Both end cabinets of a robot stick out past its frame, and the overhang needs a floor. It also fixes the cabinet's foot to the frame. 80 a year.

Datum: middle of the cabinet's face at floor level; y outward, z up.
- The frame's end rail has its face at y = -85 and its top at z = -3, and is 100 high. M5 threads in it at x = ±119 and ±357, z = -23.
- The cabinet is 1.5 mm sheet steel; inside, its walls are at x = ±448 and y = -1.5, with 45° corners about 49 wide.
- Behind the door, between y = -2 and -39 and out to x = ±364, a gutter catches rain and must empty.
- Under the front cabinet, the robot's nose and a belly pan out to x = ±396 close the overhang in. A laser's 35 kV lead passes there at about (350, -52), some 150 below the floor.
- An M12 cable gland goes through at (-320, -55).
- Road shake, rain from below.

Floor and fixing can be one sheet: a flat that fills the overhang and a flange that turns down over the end rail. It is 1.5 mm DC01, the cabinet's own thickness, so the two weld evenly, and at 80 a year laser and press brake need no tools of their own.

The flat follows the inside of the cabinet with its cut corners, so it is welded in from below. The flange is 43 deep and 752 wide. That puts the row of M5 screws about halfway down it and leaves 19 beyond the outer ones. They go in from outside, where a key reaches them with the cabinet on, at the front before the nose is fitted.

Beyond the flange's ends, from x = ±376 to the walls, the flat stops 3.5 short of the frame's face. Left open, these two slits, each 72 long, would let in rain from below, so a bead of elastic sealant closes them once the cabinet is screwed on. It is laid from below, at the front before the nose is fitted.

Two 8 mm holes at x = ±350, y = -19.5, drain the gutter at both ends, so it empties whichever way the robot leans. On the front cabinet, though, bare holes would drip inside the nose, one of them only 33 from the 35 kV lead, and that is unsafe. So each hole has a stub of 10 x 1 steel tube, 15 long, welded on below. At the rear the stubs drip free. At the front a silicone hose, 10 inside, 14 outside and 420 long, is clamped on each stub before the nose is fitted. It falls outward to the frame's corner upright, runs down it some 50 clear of the lead, and ends below the belly pan, beside it. The frame's designer is asked for an M5 rivet nut in the face of each front corner upright, at x = ±408, z = -150, for a clip that holds the hose on the outer side of its screw. The gland has a hole of 12.4.

The model, in CadQuery:

```python
"""Cabinet apron."""

import math
import cadquery as cq

FRAME_X = 448
FRAME_Y = 1100
FRAME_TOP = 1000
DECK_T = 3
APRON_SCREWS, APRON_Z = (-357, -119, 119, 357), 980
SKIN, SKIN_R = 1.5, 2
BODY_X, BODY_Y, CORNER = FRAME_X + SKIN, 1185, 50
WAIST = FRAME_TOP + DECK_T
DOOR_W = 720
JAMB_D = 39
GLAND_D = 12
APRON_HOLE = (-320, 1130)
STUB_D, STUB_BORE, STUB_L = 10, 8, 15  # tube under each drain; at the front it takes a hose
CLEAR = {3: 3.4, 4: 4.5, 5: 5.5, 6: 6.6, 8: 9, 10: 11, 14: 15.5, 16: 17.5}


def both(size):
    return (-size / 2, size / 2)


def body_plan(back, inset=0):
    """The chamfered plan of either end, from y = back to the face."""
    x, c = BODY_X - inset, CORNER - inset * (1 - math.tan(math.radians(22.5)))
    return [(x, back), (x, -inset - c), (x - c, -inset), (c - x, -inset), (-x, -inset - c), (-x, back)]


def make_cabinet_apron():
    """The floor of the overhang; its flange is screwed to the end rail's face."""
    face = FRAME_Y - BODY_Y
    edge = face + SKIN + SKIN_R
    bend = -SKIN_R  # height at which the bend meets the flange
    floor = cq.Workplane("XY").polyline(body_plan(edge, SKIN)).close().extrude(SKIN).edges("|Z").fillet(2.5)
    flange = (
        cq.Workplane("YZ", origin=(-376, 0, 0))
        .moveTo(edge + 1, SKIN)
        .lineTo(edge, SKIN)
        .tangentArcPoint((face, bend), relative=False)
        .lineTo(face, SKIN - 43)
        .lineTo(face + SKIN, SKIN - 43)
        .lineTo(face + SKIN, bend)
        .tangentArcPoint((edge, 0), relative=False)
        .lineTo(edge + 1, 0)
        .close()
        .extrude(2 * 376)
    )  # sealant closes the slits beyond its ends
    drains = [(x, -JAMB_D / 2) for x in both(DOOR_W - 20)]  # of the door's gutter
    return (
        floor.union(flange)
        .copyWorkplane(cq.Workplane("XZ", origin=(0, face, APRON_Z - WAIST)))
        .pushPoints([(x, 0) for x in APRON_SCREWS])
        .hole(CLEAR[5], SKIN)
        .copyWorkplane(cq.Workplane("XY", origin=(0, 0, SKIN)))
        .pushPoints([(APRON_HOLE[0], APRON_HOLE[1] - BODY_Y)])
        .hole(GLAND_D + 0.4, SKIN)  # for an M12 gland
        .pushPoints(drains)
        .circle(STUB_D / 2)
        .extrude(-(SKIN + STUB_L))
        .pushPoints(drains)
        .hole(STUB_BORE, SKIN + STUB_L)
    )


result = make_cabinet_apron()
```
